The front end of a stepper motor, needed 50,000 times a year, bolts to a machine frame and holds the front bearing true to a stator whose air gap is only 0.075 mm. Measured rearward from the mounting face, the frame takes a 38.1 mm pilot standing 1.6 mm forward and M5 screws on a 47.14 mm square, their 8.5 mm heads behind; a 10 x 26 x 8 mm bearing starts at 3.6 mm, its 15.1 mm inner ring turning with a shaft that steps from 8 to 10 mm at 3.3 mm; the stator starts at 11.5 mm, 57 mm square with 38.4 mm sides between corner flutes and a 34.4 mm bore, its windings reaching 5.5 mm forward between 36.1 mm diameter and 50.4 mm across flats; the rotor starts at 13.1 mm. Four M3 tie screws, heads 5.6 x 2.4 mm, lie at (16, 25) mm and its quarter turns, and the bearing carries 127 N.

The bell must join frame, bearing and stator on one axis. At this volume an A380 die casting gives the fluted wall and winding room nearly free; only the fits and end faces are turned.

- A 34.38 mm spigot, 1.2 mm high, enters the stator bore. The tie screws alone, in 3.4 mm holes, would let the bell shift 0.2 mm, more than the air gap. The spigot ends 0.4 mm short of the rotor.
- The 26.01 mm pocket stops the outer ring at 3.6 mm. A 21 mm relief, 0.6 mm deep, clears the turning inner ring.
- The hub wall is 4.2 mm at the spigot, and 2.2 mm of floor remains between relief and the dish in the pilot.
- The winding room is 7.5 mm deep, 2 mm more than the windings need.
- The flange is 5 mm thick; above it the wall follows the flutes, so the M5 heads fit.
- Notches 2.8 mm deep sink the tie screws' heads 0.4 mm below the mounting face.
- Outer walls have 1° of draft, the winding room's 2 to 3°.

The part in FreeCAD (millimetres):

```python
"""Front bell."""

import math
import FreeCAD as App
import Part
from FreeCAD import Vector

FRAME = 57.0
FLAT_WIDTH = 38.4  # of each side, between the corner flutes
FLUTE_R = 4.2  # clears the 8.5 mm head of an ISO 4762 M5 mounting bolt
SHOULDER_R = 2.5
FRONT_LENGTH = 11.5
FLANGE = 5.0
FLANGE_R = 1.5
MOUNT_PITCH, MOUNT_HOLE = 47.14, 5.2  # for M5 bolts
PILOT_D = 38.1
PILOT_HEIGHT = 1.6
RECESS_D, RECESS_FLOOR = 32.0, 0.8  # dish in the pilot
TIE_AT = (16.0, 25.0)
TIE_HOLE = 3.4
NOTCH_WIDTH, NOTCH_DEPTH = 7.4, 2.8
OUTER_DRAFT, HUB_DRAFT, INNER_DRAFT = 1.0, 2.0, 3.0
STOCK = 0.4  # left on cast faces that are turned
ROOM_APOTHEM, ROOM_CORNER_R, CAST_FILLET = 25.7, 2.0, 1.0
FRONT_ROOM = 7.5
SPIGOT_D, SPIGOT_HEIGHT = 34.38, 1.2  # centres the bell in the stator bore
RELIEF_D, RELIEF_DEPTH = 21.0, 0.6  # clears the bearing's inner ring
SHAFT_HOLE = 9.0
LEAD_IN = 0.3
POLES = 8
HALF_POLE = 180 / POLES
FRONT_GAP = 0.4  # from the spigot to the rotor
ROTOR_START = FRONT_LENGTH + SPIGOT_HEIGHT + FRONT_GAP
BEARING_D = 26.0
BEARING_WIDTH = 8.0
POCKET_D = BEARING_D + 0.01  # H7
COLLAR = 1.5
FRONT_BEARING = ROTOR_START - COLLAR - BEARING_WIDTH


def slope(degrees):
    return math.tan(math.radians(degrees))


def turned(point, degrees):
    """A point (x, y) turned about the motor's axis."""
    c, s = math.cos(math.radians(degrees)), math.sin(math.radians(degrees))
    return (point[0] * c - point[1] * s, point[0] * s + point[1] * c)


def around(point, count):
    return [turned(point, 360 * k / count) for k in range(count)]


TIE_POINTS = around(TIE_AT, 4)
MOUNT_POINTS = around((MOUNT_PITCH / 2, MOUNT_PITCH / 2), 4)


def rounded_outline(corners, z):
    """A closed wire at height z through ((x, y), radius) corners."""
    points = [Vector(x, y, z) for (x, y), r in corners]
    count = len(points)
    arcs = []
    for i, (_, r) in enumerate(corners):
        p = points[i]
        back = (points[i - 1] - p).normalize()
        ahead = (points[(i + 1) % count] - p).normalize()
        half = back.getAngle(ahead) / 2
        reach = r / math.tan(half)
        middle = p + (back + ahead).normalize() * (r / math.sin(half) - r)
        arcs.append((p + back * reach, middle, p + ahead * reach))
    edges = []
    for i, arc in enumerate(arcs):
        edges.append(Part.Arc(*arc).toShape())
        edges.append(Part.LineSegment(arc[2], arcs[(i + 1) % count][0]).toShape())
    return Part.Wire(edges)


def top_edges(shape, z):
    return [e for e in shape.Edges if abs(e.CenterOfMass.z - z) < 0.01]


def body_outline(inset, z):
    """The square with a flute at each corner, which lets a key reach the mounting bolts."""
    side, flat = FRAME / 2 - inset, FLAT_WIDTH / 2 - inset
    corners = []
    for k in range(4):
        corners.append((turned((side, -flat), 90 * k), SHOULDER_R - inset))
        corners.append((turned((side, flat), 90 * k), SHOULDER_R - inset))
        corners.append((turned((flat, flat), 90 * k), FLUTE_R + inset))
    return rounded_outline(corners, z)


def fluted_wall(start, end):
    """The outside of a bell, drafted from its full size at z = 0."""
    return Part.makeLoft([body_outline(z * slope(OUTER_DRAFT), z) for z in (start, end)], True, True)


def octagon(apothem, corner_r, z):
    corner = turned((apothem / math.cos(math.radians(HALF_POLE)), 0), HALF_POLE)
    return rounded_outline([(p, corner_r) for p in around(corner, POLES)], z)


def flange_outline(grown, z):
    half = FRAME / 2 + grown
    return rounded_outline([(p, FLANGE_R + grown) for p in around((half, half), 4)], z)


def slot(centre, end, width, z):
    """A slot's wire from its centre and the centre of one end's arc."""
    c = Vector(centre[0], centre[1], z)
    a = Vector(end[0], end[1], z)
    b = c * 2 - a
    along = (a - c).normalize() * (width / 2)
    side = Vector(-along.y, along.x, 0)
    return Part.Wire([
        Part.LineSegment(b - side, a - side).toShape(),
        Part.Arc(a - side, a + along, a + side).toShape(),
        Part.LineSegment(a + side, b + side).toShape(),
        Part.Arc(b + side, b - along, b - side).toShape(),
    ])


def revolved(profile):
    """A round body from its (radius, z) profile."""
    points = [Vector(r, 0, z) for r, z in profile]
    face = Part.Face(Part.makePolygon(points + points[:1]))
    return face.revolve(Vector(0, 0, 0), Vector(0, 0, 1), 360)


def winding_room(depth):
    """The cast hollow round a bell's hub, from the joint face at z = 0 up."""
    inset = depth * slope(INNER_DRAFT)
    room = Part.makeLoft([
        octagon(ROOM_APOTHEM, ROOM_CORNER_R, 0),
        octagon(ROOM_APOTHEM - inset, ROOM_CORNER_R - inset, depth),
    ], True, True)
    hub = SPIGOT_D / 2 + STOCK
    room = room.cut(Part.makeCone(hub, hub + depth * slope(HUB_DRAFT), depth))
    return room.makeFillet(CAST_FILLET, top_edges(room, depth))


def screw_notches(stock=0.0):
    """Room for the tie screws' heads, open to the flange's edge."""
    notches = []
    for inner, outer in zip(TIE_POINTS, around((TIE_AT[0], FRAME / 2), 4)):
        notch = Part.makeLoft([
            slot(outer, inner, NOTCH_WIDTH - 2 * z * slope(INNER_DRAFT), z)
            for z in (-stock, NOTCH_DEPTH)
        ], True, True)
        notches.append(notch.makeFillet(CAST_FILLET / 2, top_edges(notch, NOTCH_DEPTH)))
    return notches


def front_bell_body(stock=0.0):
    """Flange, fluted wall and winding room as cast, with this much stock on the two faces."""
    flange = Part.makeLoft(
        [flange_outline(-z * slope(OUTER_DRAFT), z) for z in (-stock, FLANGE)], True, True)
    body = flange.fuse(fluted_wall(FLANGE, FRONT_LENGTH + stock)).removeSplitter()
    room = winding_room(FRONT_ROOM + stock)
    room.rotate(Vector(0, 0, 0), Vector(1, 0, 0), 180)
    room.translate(Vector(0, 0, FRONT_LENGTH + stock))
    return body.cut(room).cut(screw_notches(stock))


def pilot_recess():
    depth = RECESS_FLOOR + PILOT_HEIGHT + STOCK
    recess = Part.makeCone(RECESS_D / 2, RECESS_D / 2 - depth * slope(2 * INNER_DRAFT), depth,
                           Vector(0, 0, RECESS_FLOOR - depth))
    return recess.makeFillet(CAST_FILLET, top_edges(recess, RECESS_FLOOR))


def boss(diameter, base, top):
    """A turned boss with a lead-in at its top."""
    r, lead = diameter / 2, math.copysign(LEAD_IN, top - base)
    return revolved([(0, base), (r, base), (r, top - lead), (r - LEAD_IN, top), (0, top)])


def bearing_pocket(mouth, floor):
    r, lead = POCKET_D / 2, math.copysign(LEAD_IN, floor - mouth)
    return revolved([(0, mouth), (r + LEAD_IN, mouth), (r, mouth + lead), (r, floor), (0, floor)])


def through_hole(diameter, point=(0, 0)):
    return Part.makeCylinder(diameter / 2, PILOT_HEIGHT + ROTOR_START,
                             Vector(point[0], point[1], -PILOT_HEIGHT))


bell = front_bell_body()
bell = bell.fuse(boss(PILOT_D, 0, -PILOT_HEIGHT))
bell = bell.fuse(boss(SPIGOT_D, FRONT_LENGTH, FRONT_LENGTH + SPIGOT_HEIGHT)).removeSplitter()
bell = bell.cut(pilot_recess())
bell = bell.cut(bearing_pocket(FRONT_LENGTH + SPIGOT_HEIGHT, FRONT_BEARING))

relief_floor = FRONT_BEARING - RELIEF_DEPTH
bell = bell.cut(Part.makeCylinder(RELIEF_D / 2, RELIEF_DEPTH, Vector(0, 0, relief_floor)))
bell = bell.cut(through_hole(SHAFT_HOLE))
bell = bell.cut(Part.makeCone(SHAFT_HOLE / 2, SHAFT_HOLE / 2 + LEAD_IN, LEAD_IN,
                              Vector(0, 0, relief_floor - LEAD_IN)))

bell = bell.cut([through_hole(MOUNT_HOLE, p) for p in MOUNT_POINTS])
bell = bell.cut([through_hole(TIE_HOLE, p) for p in TIE_POINTS])

result = bell.removeSplitter()
Part.show(result)
```
